A hub swings by hand between two end positions, and this piece locks it at each without play. It drops into 10 mm holes in the hub's top face, on a 50 mm radius. On a 10 degree ramp the hub pulls with 140 N m, so 2.8 kN sideways.

Heights are from the hub's face. A fixed block above it has a 12 mm bore from 4 to 42, then a 20 mm bore up to 104. A compression spring, 19 outside and 15.4 inside, stands in that bore under a stop at 104 and is 49 long when locked. Above, there's a 14 mm bore up to 134.7. A 6 mm lever finger crosses it at 121.5 and rises 6.7 to unlock. The lever must be free to drop back while the hub is between its holes. 100 a year.

To lock without play, the tip is a taper that wedges in the hole's mouth. It enters 5 mm and slopes 3.4 degrees a side, too little for the side load to push it out. The 6.7 mm lift clears it by 1.7.

I turn it from 42CrMo4, 133 mm long. The taper takes up the play in the hole, but not the guide's in the 12 mm bore: turned to 11.95 mm, the guide would still let the hub move 0.06 mm at the bolt, or 0.07 degrees. So it's ground to 0.005 to 0.01 mm under its own bore, and drawn at 11.99 mm. That leaves the hub 0.012 mm at most, or 0.014 degrees, which the bolt needs to slide. I ask the block's designer to ream the bore to 12 H7, and each bolt stays with its block. The weakest place is the top of the taper, 10.3 mm thick and 5 mm above the middle of the 2.8 kN load. Bending there is 14 N m / 107 mm3 = 131 MPa.

A 19.5 mm collar, 4 mm thick, carries the spring at 55. Above it a 13.7 mm stem passes inside the coils. The finger works in a milled eye, 8 mm wide and 15 long, and bears on its upper end. The 9 mm spare below lets the lever drop while the tip still rides on the hub's face, 5 mm up.

The part in OpenSCAD (millimetres):

```openscad
// Lock bolt. It stands upright about z, and the hub's face lies at z = 70.

$fn = 96;

BARREL_HALF = 70;
BLOCK_GAP = 74;
UPPER_BLOCK_H = 100;
PIN_OVER = 0.01;
LOCK_Z = BLOCK_GAP + UPPER_BLOCK_H;
LOCK_H = 35;
LOCK_HOLE = 10;
LOCK_ENTERS = 5;
LOCK_BOLT_D = 12;
GUIDE_UNDER = 0.01;  // the guide is ground to 0.005 to 0.01 under its own reamed bore
LOCK_STEM_D = 14;
LOCK_BORE = 20;
FINGER_D = 6;
FINGER_WAY = 8;
LOCK_EYE_L = 15;
LOCK_SPRING = [1.8, 19, 49, 64];

LOCK_TIP = BARREL_HALF - LOCK_ENTERS;
LEVER_Z = LOCK_Z + LOCK_H / 2;
SPRING_SEAT = LOCK_Z - LOCK_SPRING[2];
LOCK_EYE = LEVER_Z + (FINGER_D + PIN_OVER - LOCK_EYE_L) / 2;
LOCK_TOP = LEVER_Z + 6.5;
LOCK_BOLT = [
    [0, LOCK_TIP],
    for (p = [[0, 0.4], [0.4, 0], [7.5, 0]])
        [LOCK_HOLE / 2 + 0.06 * (p[0] - LOCK_ENTERS) - p[1], LOCK_TIP + p[0]],
    [(LOCK_BOLT_D - GUIDE_UNDER) / 2, LOCK_TIP + 8.5],
    [(LOCK_BOLT_D - GUIDE_UNDER) / 2, SPRING_SEAT - 4],
    [LOCK_BORE / 2 - 0.25, SPRING_SEAT - 4],
    [LOCK_BORE / 2 - 0.25, SPRING_SEAT],
    [LOCK_STEM_D / 2 - 0.15, SPRING_SEAT],
    [LOCK_STEM_D / 2 - 0.15, LOCK_TOP - 0.8],
    [LOCK_STEM_D / 2 - 0.95, LOCK_TOP],
    [0, LOCK_TOP]
];

// A turned body about z from its [radius, z] profile.
module spin(profile) {
    rotate_extrude() polygon(profile);
}

// A slot through the stem along x, its length upright.
module eye() {
    hull()
        for (side = [-1, 1])
            translate([0, 0, LOCK_EYE + side * (LOCK_EYE_L - FINGER_WAY) / 2])
                rotate([0, 90, 0])
                    cylinder(d = FINGER_WAY, h = 2 * LOCK_STEM_D, center = true);
}

difference() {
    spin(LOCK_BOLT);
    eye();
}
```
